Three vacuum lines of an oven meet in the body of a hand-worked stop valve. Two are always joined; the third is shut off by the spindle.

Datum: the centre of the face that takes the bonnet, x along the spindle into the body, y sideways. The bonnet has an M16 x 1.5 thread 12 long, a sealing ring of 20 mm, and a nose 13.8 in diameter that reaches to x = 24.5. The spindle's head, 13 in diameter, moves 5 mm and lands at x = 33.5; ahead of it sits an O-ring 6 x 2, and a guide nose of 6.8 reaches to x = 36.5.

The lines screw in with G1/4 ends, 10 long, on rings of 18 mm. The joined pair lies at x = 57, one from each side, shoulders 53 apart over rings of 1.5. The third is at x = 29, from the +y side. Two M5 screws come up through a shelf at x = 12, y = ±17. A wall stands at x = 73. Inside 133 Pa absolute, outside air. 1,200 a year.

One solid body with crossing bores has no joints of its own to leak, so I mill it from 6061 bar: 70 x 50 x 30 mm. The length stops 3 mm short of the wall, the 50 mm follows from the fittings, and 30 mm of height leaves 6 mm of face above and below each 18 mm ring.

Along the spindle's axis the bores step down: M16 thread, 14.5 mm for nose and head, a recess of 11 mm from x = 33.5 to 35, and 7 mm on to the cross line at x = 57. The head lands on the recess's rim, so the 2 mm O-ring is squeezed to 1.5 mm, a quarter, however hard the knob is turned.

The cross line is open from side to side. The third port meets the wide bore at x = 29, on the bonnet's side of the seat, so the spindle cuts off only that one. Its 8 mm bore matches the tubes.

The shelf screws get blind M5 holes, tapped 12 mm deep, well clear of the bores.

CAD program (OpenSCAD, mm):

```openscad
// Valve block.

$fn = 96;

CLEAR_5 = 5.5;
BALL_BORE = 7;
G14 = 13.157;
G14_DRILL = 11.8;
PIPE_D = 10;
PIPE_WALL = 1;
PIPE_BORE = PIPE_D - 2 * PIPE_WALL;
BLOCK_X = 88;
BLOCK_L = 70;
BLOCK_W = 50;
BLOCK_H = 30;
SEAT_X = 123;
BRANCH_X = 117;
THROUGH_X = 145;
BLOCK_SCREW_X = 100;
BLOCK_SCREW_PITCH = 34;
BLOCK_SCREW_DEPTHS = [12, 15];  // tapped, drilled
BLOCK_BORE = 14.5;
BLOCK_THREAD = 13;
BLOCK_PORT_DEPTHS = [12, 15];  // tapped, drilled
SEAT_D = 11;
SEAT_GAP = 1.5;  // the spindle's head lands on the rim of this recess, with the O-ring squeezed by a quarter

seat = SEAT_X - BLOCK_X;
through = THROUGH_X - BLOCK_X;
branch = BRANCH_X - BLOCK_X;
eps = 0.01;

// A hole from the origin up along z, open below.
module hole(d, depth) {
    translate([0, 0, -eps])
        cylinder(d = d, h = depth + eps);
}

// A hole with a 90 degree countersink at its mouth.
module countersunk_hole(d, sink_d, depth) {
    hole(d, depth);
    translate([0, 0, -eps])
        cylinder(r1 = sink_d / 2 + eps, r2 = 0, h = sink_d / 2 + eps);
}

module port() {
    countersunk_hole(G14, 14, BLOCK_PORT_DEPTHS[0]);  // G1/4, ISO 228
    hole(G14_DRILL, BLOCK_PORT_DEPTHS[1]);
}

difference() {
    translate([0, -BLOCK_W / 2, -BLOCK_H / 2])
        cube([BLOCK_L, BLOCK_W, BLOCK_H]);

    // spindle bore, from the left
    rotate([0, 90, 0]) {
        countersunk_hole(16, 16 + 0.4, BLOCK_THREAD);  // M16 x 1.5
        hole(BLOCK_BORE, seat - SEAT_GAP);
        hole(SEAT_D, seat);
        hole(BALL_BORE, through);
    }

    // ports, front and back
    translate([through, -BLOCK_W / 2, 0])
        rotate([-90, 0, 0]) {
            port();
            hole(PIPE_BORE, BLOCK_W + eps);
        }
    translate([through, BLOCK_W / 2, 0])
        rotate([90, 0, 0])
            port();
    translate([branch, BLOCK_W / 2, 0])
        rotate([90, 0, 0]) {
            port();
            hole(PIPE_BORE, BLOCK_W / 2);
        }

    // screws, from below
    for (y = [-BLOCK_SCREW_PITCH / 2, BLOCK_SCREW_PITCH / 2])
        translate([BLOCK_SCREW_X - BLOCK_X, y, -BLOCK_H / 2]) {
            countersunk_hole(5, CLEAR_5, BLOCK_SCREW_DEPTHS[0]);  // M5
            hole(4.2, BLOCK_SCREW_DEPTHS[1]);
        }
}
```
